Each rotor shaft of a toy quadcopter carries a gear wheel at its lower end. The wheel turns the shaft and also passes the rotor's lift into a ball bearing above it. Heights are measured down from that bearing's lower face.

- Shaft: 2.0 mm steel, ending 6.0 mm down.
- Bearing: inner ring 2.0 to 3.1 mm across; the outer ring starts at 3.2 mm and stands still.
- Pinion: PA6, 10 teeth, module 0.4, 20°, profile shift +0.35, on 13.0 mm centres, 1.5 to 5.3 mm down.
- Ratio: 5.5 to 1.
- Load: 7 mN m and 0.6 N of lift at 6,100 rpm.
- Room: 24.3 mm across. Beyond 3.5 mm from the axis, stay at least 1.0 mm down.
- 400,000 wheels a year.

Fifty-five teeth with a −0.35 shift suit the pinion at 13.0 mm and give a wheel 22.5 mm across. It is moulded in acetal, which runs dry against PA6.

The toothed rim is 2.2 mm wide, since the tooth force is only 7/11 = 0.64 N. Six spokes, 1.1 mm wide, replace a solid web: they save weight, and their thickness is close to the rim's 1.2 mm, so the wheel fills and shrinks evenly.

The hub is 6 mm long to hold the wheel square on the shaft. Its 1.95 mm bore is 0.05 mm tight. Even if the grip relaxes to 5 MPa, with friction of 0.15 it holds about 27 mN m, four times the load.

At the top the hub narrows to 2.9 mm, so that it pushes on the 3.1 mm inner ring and never rubs the outer one.

The model, in build123d:

```python
"""Gear. Six spokes; its hub carries the thrust into the bearing's inner ring. z points up, and the bearing's lower face lies at z = 28.5."""

import math
from build123d import *

MODULE = 0.4
GEAR_TEETH = 55
SHIFT = 0.35
BACKLASH = 0.1
GEAR_Z = 24
GEAR_W = 2.2
LOWER_BEARING_Z = 28.5
SHAFT_D = 2
SHAFT_Z = 22.5


def tan(degrees):
    return math.tan(math.radians(degrees))


def revolved(profile):
    """A turned shape from its points radius, z."""
    with BuildPart() as shape:
        with BuildSketch(Plane.XZ):
            Polygon(*profile, align=None)
        revolve(axis=Axis.Z)
    return shape.part


def gear_outline(teeth, shift, start):
    """Involute teeth of 20 degrees, the first at the angle start."""
    pitch = MODULE * teeth / 2
    base, tip, root = pitch * math.cos(math.radians(20)), pitch + MODULE * (0.95 + shift), pitch - MODULE * (1.35 - shift)
    involute = lambda r: math.tan(a := math.acos(min(base / r, 1))) - a
    thick = MODULE * (math.pi / 2 + 2 * shift * tan(20)) - BACKLASH / 2
    half = lambda r: thick / (2 * pitch) + involute(pitch) - involute(r)
    radii = [root + (tip - root) * k / 4 for k in range(5)]
    point = lambda n, side, r: Vector(r, 0).rotate(Axis.Z, start + 360 * n / teeth + side * math.degrees(half(r)))
    with BuildSketch() as sketch:
        with BuildLine():
            for n in range(teeth):
                Spline(*[point(n, -1, r) for r in radii])
                Line(point(n, -1, tip), point(n, 1, tip))
                Spline(*[point(n, 1, r) for r in reversed(radii)])
                Line(point(n, 1, root), point(n + 1, -1, root))
        make_face()
    return sketch.sketch


top, bore = LOWER_BEARING_Z, SHAFT_D / 2 - 0.025
with BuildPart() as gear:
    extrude(Plane.XY.offset(GEAR_Z) * gear_outline(GEAR_TEETH, -SHIFT, 180 + 180 / GEAR_TEETH), amount=GEAR_W)
    with BuildSketch(Plane.XY.offset(GEAR_Z)):
        Circle(9.1)
        Circle(2.6, mode=Mode.SUBTRACT)
        with PolarLocations(0, 3):
            Rectangle(20, 1.1, mode=Mode.SUBTRACT)
    extrude(amount=GEAR_W, mode=Mode.SUBTRACT)
    add(revolved([(0, SHAFT_Z), (2, SHAFT_Z), (2.1, GEAR_Z), (2.1, GEAR_Z + GEAR_W), (2, top - 0.8), (1.45, top), (0, top)]))
    add(revolved([(0, SHAFT_Z), (bore, SHAFT_Z), (bore, top - 0.3), (bore + 0.15, top), (0, top)]), mode=Mode.SUBTRACT)

result = gear.part
```
